- Closes the rear of a field rover's body and holds its controls.
- Datum: centre line, at the frame's underside; x to the right, seen from outside.
- Frame: flush steel faces at heights 0–25 and 219–244 mm, and posts from x = ±255 to ±280 mm.
- Side walls: outer faces at x = ±282 mm, give or take 2 mm from welding. The corners must be closed and tied to the posts.
- Floor: 2 mm sheet just below height 0.
- To be fitted: two meters, cut-out 45 x 26 mm; five 16 mm switches; two 22 mm buttons; one isolator, body 50 x 32 mm with round ends, two M4 screws 48 mm apart, 52 mm deep to its cable lugs and 72 mm with their boots.
- Behind: power gear stands 40 mm from the panel between x = -40 and 100 mm, up to height 150 mm. On both sides of that, lower gear stands 28 mm from the panel: up to height 62 mm on the right, and on the left up to 52 mm as far as x = -105 mm and 40 mm beyond.
- Outdoors; pressed and turned by hand.
- Quantity: one a year.

Everything here is openings and fit, so the panel is 2 mm 5052, laser cut in one pass and folded twice. A cut file costs no extra set-up for odd shapes such as the isolator's slot.

Two 24 mm flanges lap the side walls. The panel is 572 mm wide outside, which leaves 2 mm between each flange and its wall. That takes up the frame's error, and a packing strip fills it before two rivets per side go through to the post. Eight more rivets hold the face. The sheet is 246 mm high and covers the floor's edge.

The power gear takes the room behind the middle, so the controls are split. Meters, switches and buttons are grouped round x = -192 mm, and the deep isolator stands alone at x = 197 mm. Its slot is upright, 50.5 x 32.5 mm, between two 4.5 mm screw holes. Round holes are 0.4 mm over the size of their switches.

The model, in CadQuery:

```python
"""Control panel.

y is the height above the ground, and the frame's underside, the brief's datum, lies at y = 255. The outer face lies on z = 0.
"""

import cadquery as cq

TUBE = 25
FRAME_W, FRAME_L, FRAME_BOTTOM, FRAME_TOP = 560, 1000, 255, 499
RAIL_X, RAIL_Y = (FRAME_W - TUBE) / 2, (FRAME_L - TUBE) / 2
HIGH_Z = FRAME_TOP - TUBE / 2
SKIN, BEND_R = 2, 2
SKIN_BOTTOM = FRAME_BOTTOM - SKIN
WALL_X, PANEL_Y = FRAME_W / 2 + SKIN, FRAME_L / 2 + SKIN
PANEL_FLANGE = 24
FLANGE_GAP = 2
FLANGE_X = WALL_X + FLANGE_GAP + SKIN
RIVET_HOLE = 5
LOW_RIVET_Z = 264
END_RIVETS_X = (-237, 0, 237)
FACE_RIVETS_Z, FLANGE_RIVETS_Z = (327, 450), (296, 386)
FACE_RIVETS = [(x, LOW_RIVET_Z) for x in END_RIVETS_X] + [(s * RAIL_X, z) for s in (-1, 1) for z in FACE_RIVETS_Z] + [(0, HIGH_Z)]
METER_X, METER_CUTOUT, ROWS_Z = -192, (45, 26), (447, 400, 353)
SWITCHES = [(METER_X - 51, z) for z in ROWS_Z[:2]] + [(METER_X + 51, z) for z in ROWS_Z]
STOP_AT, START_AT = (-237, 315), (-159, 315)
SWITCH_D = 16
BUTTON_D = 22
ISOLATOR_AT = (197, 393)
ISOLATOR_SCREW_X = 24
ISOLATOR_BODY = (50, 32)


def end_sheet():
    """An end of the body, with flanges that lap the side walls."""
    return (
        cq.Workplane("XY")
        .box(2 * FLANGE_X, FRAME_TOP - SKIN_BOTTOM, PANEL_FLANGE)
        .translate((0, (FRAME_TOP + SKIN_BOTTOM) / 2, -PANEL_FLANGE / 2))
        .edges("|Y and >Z").fillet(BEND_R + SKIN)
        .faces("<Z or <Y or >Y").shell(-SKIN)
        .copyWorkplane(cq.Workplane("XY"))
        .pushPoints(FACE_RIVETS).circle(RIVET_HOLE / 2).cutBlind(-SKIN)
        .copyWorkplane(cq.Workplane("YZ"))
        .pushPoints([(z, RAIL_Y - PANEL_Y) for z in FLANGE_RIVETS_Z])
        .circle(RIVET_HOLE / 2).extrude(FRAME_W, both=True, combine="cut")
    )


def isolator_outline(plan, play=0):
    """The isolator's body, as it passes the panel."""
    return plan.slot2D(ISOLATOR_BODY[0] + play, ISOLATOR_BODY[1] + play, 90)


panel = (
    end_sheet()
    .copyWorkplane(cq.Workplane("XY"))
    .pushPoints([(METER_X, z) for z in ROWS_Z[:2]]).rect(*METER_CUTOUT).cutBlind(-SKIN)
    .pushPoints(SWITCHES).circle((SWITCH_D + 0.4) / 2).cutBlind(-SKIN)
    .pushPoints([STOP_AT, START_AT]).circle((BUTTON_D + 0.4) / 2).cutBlind(-SKIN)
)
panel = isolator_outline(panel.pushPoints([ISOLATOR_AT]), 0.5).cutBlind(-SKIN)
panel = (
    panel
    .pushPoints([(ISOLATOR_AT[0] + s * ISOLATOR_SCREW_X, ISOLATOR_AT[1]) for s in (-1, 1)])
    .circle(4.5 / 2).cutBlind(-SKIN)
)

result = panel
```
